A robot joint's output turns on this inner bearing ring, which also centres a rigid gear. All distances run rearward from the ring's front end.

- Gear: 75.98 mm outside, from 4.8 to 13.8 mm, its outer edges chamfered 0.5 mm. An output ring's 75.98 mm spigot fills the space ahead of it, and that ring's 78 mm rim ends 0.2 mm ahead of the bearing ring.
- Twelve M4 screws enter from behind, pass the gear and pull 4.7 kN each. They lie on a 69 mm circle at 22.5° steps from 0°, leaving out 45°, 135°, 225° and 315°.
- 52 crossed rollers of 5 mm run on an 84 mm circle at 17.3 mm, leaning 45° alternately. The outer ring's bore beside them is 85 mm.
- An 80 mm seal has its lips at about 2 and 4.5 mm. It is fitted from the front.
- A flexible tube, up to 61 mm across, passes through behind the gear.
- The 4 mm screw heads must clear a diaphragm at 33 mm.
- Load: 2,000 N across the axis, 24 mm ahead of the rollers. Make 800 yearly.

One ring can hold the gear, run the seal and carry the rollers, so no fit adds error between their seats. It is turned and drilled from 100Cr6, hardened through, then ground at the raceways, seal track and gear seat.

The front is a collar, 76 mm inside and 80 mm outside. Its 2 mm wall takes only the spigots' centring forces. A 20° lead-in starts at 78.7 mm; an 80 mm seal usually wants 75.5 mm, for which the collar has no room. The seal's lip could catch on this edge, so the seal must be fitted over a thin tapered sleeve that covers it.

Behind the gear the bore narrows to 61.6 mm, which clears the tube and forms the clamping shoulder. The corner has a 0.5 mm radius for hardening. Twelve 4.3 mm holes run through the 11 mm behind it. The fillet under an M4 head may be 4.7 mm across, 0.4 mm more than the hole, and would ride on the hard edge of a sharp mouth. So the rear mouths have a 0.3 mm chamfer, to 4.9 mm across, cut before hardening.

The two 45° flanks form a V for the crossed rollers. A 1.2 mm wide relief at its root gives the grinding wheel room. Between relief and screw holes 1.8 mm of steel remains.

CAD program (OpenSCAD, mm):

```openscad
/*
Inner ring. Inner ring of the output bearing. Its collar carries the seal track and centres the circular spline and the output ring.

The finished ring has its front end at z = 0, and z runs rearward. Stations (..._AT and INNER_END) count from a face
1.3 mm behind that end, so each is 1.3 less than the distance from the front end.
*/

$fn = 192;
eps = 0.01;

EDGE = 0.3;  // broken edge
LEAD = 0.5;  // lead-in chamfer

SPLINE_PCD = 69;
SPLINE_HOLE_D = 4.3;  // ISO 273 fine
SPLINE_ANGLES = [for (a = [0:22.5:337.5]) if (a % 90 != 45) a];  // none at the ears
RACE_D = 84;
RACE_AT = 16;
RACE_GAP = 1;
ROLLER_D = 5;
ROLLER_PRELOAD = 0.004;  // the ground raceways are gauged, and the rollers taken from the 0.002 class that gives this
VEE = (ROLLER_D - ROLLER_PRELOAD) / sqrt(2);  // from the roller's centre to a corner of the raceway
RELIEF_W = 1.2;  // groove at the root of the inner raceway
QUENCH_R = 0.5;  // radius at the foot of a hardened bore
TRACK_D = 80;
INNER_AT = -1.3;
INNER_END = 23.5;
TRACK_LEAD = 1.3;  // 20 degrees; its edge stands 0.35 proud of the output ring's rim, over which the lip comes
TRACK_LEAD_L = 1.8;
SPLINE_D = 76;  // the gear's maker turns and drills the rim to order: the usual 85 would not pass the output seal
SPLINE_AT = 3.5;
SPLINE_L = 9;
FLEX_BORE = 58.6;

FLANK_L = VEE - RACE_GAP / 2;
INNER_LAND_D = RACE_D - RACE_GAP;
INNER_BORE = FLEX_BORE + 3;
ROOT_D = RACE_D - 2 * VEE;
SPLINE_END = SPLINE_AT + SPLINE_L;

// Half section, as (radius, station)
module half_section() {
    polygon(concat(
        [
            // front end and seal track
            [SPLINE_D / 2, INNER_AT + EDGE],
            [SPLINE_D / 2 + EDGE, INNER_AT],
            [(TRACK_D - TRACK_LEAD) / 2, INNER_AT],
            [TRACK_D / 2, INNER_AT + TRACK_LEAD_L],
            [TRACK_D / 2, RACE_AT - 6],
            // raceway
            [INNER_LAND_D / 2, RACE_AT - 4.5],
            [INNER_LAND_D / 2, RACE_AT - FLANK_L],
            [(ROOT_D + RELIEF_W) / 2, RACE_AT - RELIEF_W / 2],
            [ROOT_D / 2, RACE_AT - RELIEF_W / 2],
            [ROOT_D / 2, RACE_AT + RELIEF_W / 2],
            [(ROOT_D + RELIEF_W) / 2, RACE_AT + RELIEF_W / 2],
            [INNER_LAND_D / 2, RACE_AT + FLANK_L],
            // rear end and bore
            [INNER_LAND_D / 2, INNER_END - LEAD],
            [INNER_LAND_D / 2 - LEAD, INNER_END],
            [INNER_BORE / 2 + EDGE, INNER_END],
            [INNER_BORE / 2, INNER_END - EDGE],
            [INNER_BORE / 2, SPLINE_END + EDGE],
            [INNER_BORE / 2 + EDGE, SPLINE_END]
        ],
        // fillet at the foot of the spline's seat
        [for (a = [90:-15:0])
            [SPLINE_D / 2 - QUENCH_R + QUENCH_R * cos(a),
             SPLINE_END - QUENCH_R + QUENCH_R * sin(a)]]
    ));
}

module spline_hole() {
    translate([0, 0, SPLINE_END - eps])
        cylinder(d = SPLINE_HOLE_D, h = INNER_END - SPLINE_END + 2 * eps);
    // clears the fillet under the screw's head, up to 4.7 across
    translate([0, 0, INNER_END - EDGE])
        cylinder(r1 = SPLINE_HOLE_D / 2, r2 = SPLINE_HOLE_D / 2 + EDGE + eps, h = EDGE + eps);
}

translate([0, 0, -INNER_AT])
    difference() {
        rotate_extrude() half_section();
        for (a = SPLINE_ANGLES)
            rotate([0, 0, a])
                translate([SPLINE_PCD / 2, 0, 0])
                    spline_hole();
    }
```
